Two battery packs need a shelf above the electronics of a drone. Each pack is 76 wide, 195 long and 65 high and weighs 1.98 kg; they lie side by side, lengthwise along y. From the centre of the shelf, four posts with M3 threads stand at x ±52, y ±105. The packs rest on eight rubber pads, each 50 mm along x and 16 along y, centred at x ±38 and y ±28 and ±85. Two straps 20 mm wide go round shelf and packs at y ±50 and must not slip along. A landing doubles the weight, to 78 N. Every gram counts in flight. The bay is closed, though damp air gets in. The run is 400 a year.

A flat sheet spans the posts, so this is a laser-cut plate of 2.28 mm 6061-T6, anodised. At 400 a year it needs no tool.

The plate is 162 x 196 mm, with four ears 16 mm wide that reach out to the posts. Six windows of 52 x 40 mm save weight. They are spaced so that bars 16 mm wide remain under the inner pads, and the outer pads lie on the solid ends.

In the middle 58 mm of width remain. With 78 N spread over the 210 mm between posts, the bending moment is about 2 N m and the stress about 41 MPa. At the strap notches 48 mm remain and it reaches 43, far below yield. Notches in the long edges, 24 mm long and 5 deep, hold the straps in place. They also bring the straps in to the sides of the packs, which are 152 mm wide together.

The model, in CadQuery:

```python
"""Battery tray."""

import cadquery as cq

DECK_T = 2.28
M3_CLEAR = 3.4
TRAY_W = 154
TRAY_L = 196
TRAY_SCREWS = [(x, y) for x in (-52, 52) for y in (-105, 105)]
BATTERY_STRAP_Y = 50

screw_tabs = (
    cq.Workplane("XY")
    .pushPoints([(x, y * 0.9) for x, y in TRAY_SCREWS])
    .slot2D(abs(TRAY_SCREWS[0][1]) * 0.2 + 16, 16, 90)
    .extrude(DECK_T)
)

strap_notches = (
    cq.Workplane("XY")
    .rarray(TRAY_W + 8, 2 * BATTERY_STRAP_Y, 2, 2)
    .rect(10, 24)
    .extrude(DECK_T)
    .edges("|Z")
    .fillet(2)
)

windows = (
    cq.Workplane("XY")
    .rarray(68, 56, 2, 3)
    .rect(52, 40)
    .extrude(DECK_T)
    .edges("|Z")
    .fillet(8)
)

result = (
    cq.Workplane("XY")
    .box(TRAY_W + 8, TRAY_L, DECK_T, centered=(True, True, False))
    .edges("|Z")
    .fillet(8)
    .union(screw_tabs)
    .cut(strap_notches)
    .cut(windows)
    .faces(">Z")
    .workplane(origin=(0, 0, DECK_T))
    .pushPoints(TRAY_SCREWS)
    .hole(M3_CLEAR)
)
```
